On the outlet of a car's air-conditioning accumulator, one stud and nut hold a hose's pad, 20 mm thick, against an aluminium block. Measured from the mating face, the block has a 10.5 mm recess, 1.8 mm deep, and below it an M8 × 1.25 thread down to 16 mm; the nut is 8 mm high, and the fitter can reach the stud only from its free end. Pressure of 25 bar on a 17.7 mm bore, centred 21 mm to one side of the stud, pushes the joint apart; on the other side the block ends 10 mm from the stud's axis. The stud must stay put when the nut is undone, road salt reaches it, and 50,000 are needed a year.

The pressure pushes with 2.5 × 246 = 615 N. As the bore lies to one side, the pad pries about the block's edge beyond the stud, which so bears 615 × 31 / 10, about 1,900 N. That is only 52 MPa in an M8 thread, so tightening the nut governs. Steel 23MnB4, hardened to class 8.8 and zinc-plated, bears that and the salt. Cold heading forms collar and tip without chips, and both threads are rolled.

A collar, 10 mm across and 1.5 mm thick, seats in the recess and fixes the depth. It stays 0.3 mm below the mating face, so the pad closes on the block. Below it, 12.25 mm of thread, about 1.5 diameters, hold in the softer aluminium; a locking patch there keeps the stud from turning out.

Above the face the thread reaches 31.7 mm, enough for 28 mm of pad and nut. A short cone then leads to a hexagon, 4.5 mm across flats and 7.5 mm long, by which the stud is driven. It also guides the nut on.

The part in FreeCAD (millimetres):

```python
"""Stud. z runs outward from its inner end; the block's mating face lies at z = 15.3."""

import math

import FreeCAD as App
import Part
from FreeCAD import Vector

STUD_D, STUD_PITCH, STUD_OUT = 8, 1.25, 42
STUD_IN, COLLAR_D, COLLAR_L = 15, 10, 1.5  # the collar stops the stud
TIP_D, TIP_L, TIP_CONE = 5.2, 7.5, 2.5
TIP_FLATS = 4.5
STUD_THREADS = [(0, STUD_IN - COLLAR_L - STUD_PITCH), (STUD_IN + STUD_PITCH, STUD_IN + STUD_OUT - TIP_L - TIP_CONE)]


def stud_profile(r):
    """The stud's outline up to its drive tip, with threaded lengths of radius r."""
    core, face, tip = (STUD_D - 0.65 * STUD_PITCH) / 2, STUD_IN, STUD_IN + STUD_OUT - TIP_L
    (_, inner), (outer, _) = STUD_THREADS
    return [(0, 0), (r, 0), (r, inner), (core, inner), (core, face - COLLAR_L), (COLLAR_D / 2, face - COLLAR_L), (COLLAR_D / 2, face),
            (core, face), (core, outer), (r, outer), (r, tip - TIP_CONE), (core, tip - TIP_CONE), (TIP_D / 2, tip)]


profile = stud_profile(STUD_D / 2)
tip = profile[-1][1]
outline = Part.makePolygon([Vector(x, 0, z) for x, z in [*profile, (0, tip), profile[0]]])
stud = Part.Face(outline).revolve(Vector(0, 0, 0), Vector(0, 0, 1), 360)

corner_r = TIP_FLATS / math.cos(math.pi / 6) / 2
corners = [Vector(corner_r * math.cos(i * math.pi / 3), corner_r * math.sin(i * math.pi / 3), tip) for i in range(6)]
drive = Part.Face(Part.makePolygon([*corners, corners[0]])).extrude(Vector(0, 0, TIP_L))

result = stud.fuse(drive)
Part.show(result)
```
